In the hollow base joint of a robot arm, this part leads loose cable cores past a motor shaft that spins at up to 2,000 rpm, while it stands still with the output flange, which is fixed to the arm's foot, and carries the output's magnetic encoder ring. Measured rearward from the front face of the output flange's web, the flange has a 15.03 mm bore down to 6.5 mm, a ball bearing of 15 mm bore sits in the spinning shaft from 72.5 to 76.5 mm, the shaft's own 15 mm bore runs from 78 to 122.2 mm, and the encoder ring, 13 mm in bore and 3.5 mm thick, must have its rear face at 126.2 mm. The cable plugs need 11 mm clear, the part goes in from the front, and 100 are made a year.

A bore of 11.5 mm passes the plugs, and the shaft's 15 mm bore leaves little round it, so this is a thin turned tube. I take 303 stainless: it cuts cleanly at these walls, needs no plating on its bearing seat, and is practically non-magnetic beside the encoder ring.

From the front it is 14.98 mm across as far as the bearing. That one diameter slides through the bearing and leaves a 0.05 mm glue gap in the flange. Behind the bearing it drops to 14 mm, 0.5 mm clear of the spinning shaft all round. The last 3.5 mm are 12.96 mm for the ring, which is glued against the step; the wall there is 0.73 mm, the thinnest, and carries only the ring. A head 17 mm across and 1 mm thick stops the tube on the flange and so sets the ring's position. Overall length is 127.2 mm.

The part in OpenSCAD (millimetres):

```openscad
// Cable tube 32. z points forward; the front face of the flange's web, from which the brief measures rearward, lies at z = 90.

$fn = 96;

slip = 0.04;
bearing_wall = 9;
cable_tube = 14;
cable_bore = 11.5;
// 6702: in the rotor's hub, it centres the cable tube
tube_bearing_seat = 14.98;
tube_bearing_ring = 17;
tube_bearing_width = 4;
encoder_face = 18.7;
output_ring_bore = 13;
output_ring_t = 3.5;

// The joint's own frame: z along its axis toward the output, 0 where it crosses the side socket's axis
joint_seat = 57;
web = 8;
gear_depth = 32.5;
gear_proud = 25;
gear_length = 65.5;
motor_stack = 15;
motor_length = 27;

coil = (motor_length - motor_stack) / 2;
out = joint_seat + gear_proud;
gear_end = joint_seat - gear_depth - 1;
input = out + 1 - gear_length;
stack = gear_end - 1 - coil - motor_stack;
wall = stack - coil - 4;
rear = wall - bearing_wall;

end = rear - encoder_face;
seat = output_ring_bore - slip;
head = out + web;
journal = tube_bearing_seat;
step = input - tube_bearing_width;

bore_chamfer = 0.3;
seat_chamfer = 0.2;
head_chamfer = 0.5;

// The (r, z) outline of the turned section
module cable_tube_profile() {
    polygon([
        [cable_bore / 2, end + bore_chamfer],
        [cable_bore / 2 + bore_chamfer, end],
        [seat / 2 - seat_chamfer, end],
        [seat / 2, end + seat_chamfer],
        [seat / 2, end + output_ring_t],
        [cable_tube / 2, end + output_ring_t],
        [cable_tube / 2, step - 1],
        [journal / 2, step],
        [journal / 2, head],
        [tube_bearing_ring / 2, head],
        [tube_bearing_ring / 2, head + 1],
        [cable_bore / 2 + head_chamfer, head + 1],
        [cable_bore / 2, head + 1 - head_chamfer]
    ]);
}

rotate_extrude()
    cable_tube_profile();
```
